A hand-posed display figure carries each arm on a pivot at the side of its chest. This part joins that pivot to the welded frame inside. Two are needed, one per side, for a single figure.

Positions are in side view from the pivot axis, x to the rear and y up.
- The pivot's 48 mm flange bears on the outer face. Its M12 stub passes through and takes a nut inside.
- A 6 mm stop pin stands out of the flange by 4 mm at x 9.8, y 13.9.
- The frame's shoulder bar, a 25 mm square steel tube, ends against the inner face, centred at x 64.5, y 22.
- The chest's back wall is at x 77. Behind x 39, another wall begins at y 38.
- The arm joint slips at 15.8 N m about the pivot. Arm and payload weigh 28 N; posing pushes the pivot with up to 160 N fore and aft.
- Dry indoor use.

The part links a pivot to a bar 64.5 mm behind it, all in one plane, so a flat plate does it. It is laser-cut from 6 mm S235, which welds straight to the tube, and it is painted with the frame.

The outline is a rectangle of 104 × 62.5 mm. It runs 27 mm forward of and below the axis, so the 24 mm radius of the flange is fully backed. The rear edge is flush with the bar at x 77 and touches nothing beyond the wall line. The top edge stands 1 mm above the bar for the weld and stays 2.5 mm under the upper wall.

The M12 stub has a 12.5 mm hole. The stop pin enters a 6.5 mm hole, which clocks the pivot. If the pin alone took the slip torque, it would press with 15.8 / 0.017 = 930 N. Over 6 × 4 mm that is 39 MPa, which is low for this steel.

CAD program (CadQuery, mm):

```python
"""Cheek. x runs to the rear and y up; the pivot's axis is at the origin, and z = 0 is the middle of the plate."""

from math import cos, radians, sin
import cadquery as cq

shoulder_back, shoulder_up = -20, 90
wall = 3
plate_t = 6
m12_clear = 12.5
shoulder_y = -24
shoulder_z = 213
stop_r = 17
stop_pin_d = 6
chest_back = 56
tube = 25
frame_y = chest_back - wall - tube / 2
shoulder_bar_z = 235


def polar(r, angle):
    """A point at r, turned by angle from +y."""
    return (-r * sin(radians(angle)), r * cos(radians(angle)))


stop_middle = (shoulder_up + shoulder_back) / 2  # the middle of the arm's range, in degrees; the stop pin is fixed at this angle behind upright

back, bar = frame_y + tube / 2 - shoulder_y, shoulder_bar_z - shoulder_z
result = (
    cq.Workplane("XY")
    .moveTo((back - 27) / 2, (bar + tube / 2 + 1 - 27) / 2)
    .rect(back + 27, bar + tube / 2 + 28)
    .extrude(plate_t / 2, both=True)
    .edges("|Z")
    .fillet(4)
    .faces(">Z")
    .workplane(origin=(0, 0, 0))
    .hole(m12_clear)
    .pushPoints([polar(stop_r, -stop_middle)])
    .hole(stop_pin_d + 0.5)
)
```
